- Needed: 100,000 a year, one for each robot vacuum.
- It covers the infrared obstacle sensors in the robot's half-round bumper. It passes infrared, hides the sensors and looks like one dark band.
- Datum: the robot's upright axis, bearings from straight ahead, heights from the floor.
- It lies in a shallow bed in the bumper: floor radius 173.7 mm, heights 39.8 to 67.2, with round ends whose tips lie at 83 degrees to each side.
- The bumper's face round the bed has radius 174.9 at the lower edge and 174.6 at the upper one. The band should be flush with it to 0.3 mm.
- Sensor openings in the bed's floor: 14 mm wide, heights 46.5 to 56.5, at bearings of -79, -33, -12, 12 and 33 degrees.
- It meets furniture at 0.3 m/s, and must not peel off at its ends.

The band is about 505 mm long and has only some 1 mm of depth to lie in. Moulded from a gate in the middle, plastic would have to flow 250 mm through a 1 mm gap. Sheet avoids that: I cut the band flat from tinted polycarbonate film on a steel-rule die.

Film 1 mm thick puts the outer face at radius 174.7. That is 0.2 mm below the bumper at the lower edge and 0.1 mm proud at the upper one. The band is 27 mm high, which leaves 0.2 mm above and below.

The film is then bent hot over a form. Bent cold, it would hold a strain of 0.5 / 174 = 0.3 % and keep pulling its ends off the bond.

The half-round ends follow the bed. They still cover the wall sensor's opening, the outermost one, by about 3 mm.

CAD program (CadQuery, mm):

```python
"""Bumper window."""

import math
import cadquery as cq

BODY_R = 175
DECK = 75.5
SEAM = 32
WINDOW_Z, WINDOW_H, WINDOW_ARC, WINDOW_R, WINDOW_T = 53.5, 27, 83, 173.7, 1


def polar(r, angle, x=0, y=0):
    return x + r * math.cos(math.radians(angle)), y + r * math.sin(math.radians(angle))


def upright(turn, x=0, y=0):
    """An upright sketch plane whose normal points along that bearing."""
    return cq.Plane(origin=(x, y, 0), xDir=(*polar(1, turn + 90), 0), normal=(*polar(1, turn), 0))


def spun(r0, r1, z0, z1, arc):
    """A part turn of a ring about z, centred on +x."""
    return (
        cq.Workplane("XZ")
        .moveTo(r0, z0)
        .rect(r1 - r0, z1 - z0, centered=False)
        .revolve(arc, (0, 0, 0), (0, 1, 0))
        .rotate((0, 0, 0), (0, 0, 1), -arc / 2)
    )


def window_band(r0, r1):
    """The band of the bumper's window, with round ends."""
    half = WINDOW_H / 2
    end = WINDOW_ARC - math.degrees(WINDOW_H / 2 / BODY_R)
    band = spun(r0, r1, WINDOW_Z - half, WINDOW_Z + half, 2 * end)
    ring = spun(r0, r1, SEAM, DECK, 180)
    for side in (1, -1):
        tip = (
            cq.Workplane(upright(side * end))
            .workplane(offset=r0 - 5)
            .moveTo(0, WINDOW_Z)
            .circle((2 * half - 0.1) / 2)
            .extrude(r1 + 1 - (r0 - 5))
            .intersect(ring)
        )
        band = band.union(tip)
    return band


result = window_band(WINDOW_R, WINDOW_R + WINDOW_T)
```
